The motor controller of our stair climber sheds its heat into the floor of its box, and this part makes the bridge. The floor is 1.5 mm aluminium; the board's underside is 8.5 mm above it. Three transistor bridges stand side by side at 46 mm pitch, centred on a line 20 mm off the board's centreline. The motor sockets' solder tails lie in a row 18 mm from that line, towards the board's edge. The floor has two holes for M4 × 6 screws on the same line, 100 mm apart.

A soft insulating pad goes between your part and the board. It comes 3 mm thick and wants squeezing by about a sixth. 200 a year.

A 3 mm pad squeezed by a sixth is 2.5 mm, so 8.5 − 2.5 leaves 6 mm of metal, a stock plate thickness. Three bridges at 46 mm need 138 mm of length; I make it 140. At 25 mm wide, its edge stays 5.5 mm from the centres of the solder tails.

In aluminium 6061 the bar's own resistance is 0.006 / (167 × 0.0035) = 0.01 K/W. The soft pad will govern, so a finned or machined shape would gain nothing.

It is laser-cut with 3 mm corners, then drilled and tapped M4 right through at ±50 mm. The screws come up through the floor and get 4.5 mm of thread, without reaching the pad.

The part in CadQuery (millimetres):

```python
"""Heat bar."""

import cadquery as cq

HEAT_BAR = (140, 25, 6)
HEAT_BAR_HOLES = (-50, 50)

w, h, t = HEAT_BAR

result = (
    cq.Workplane("XY")
    .box(w, h, t, centered=(True, True, False))
    .edges("|Z")
    .fillet(3)
    .faces(">Z")
    .workplane(origin=(0, 0, t))
    .pushPoints([(x, 0) for x in HEAT_BAR_HOLES])
    .hole(4)
)
```
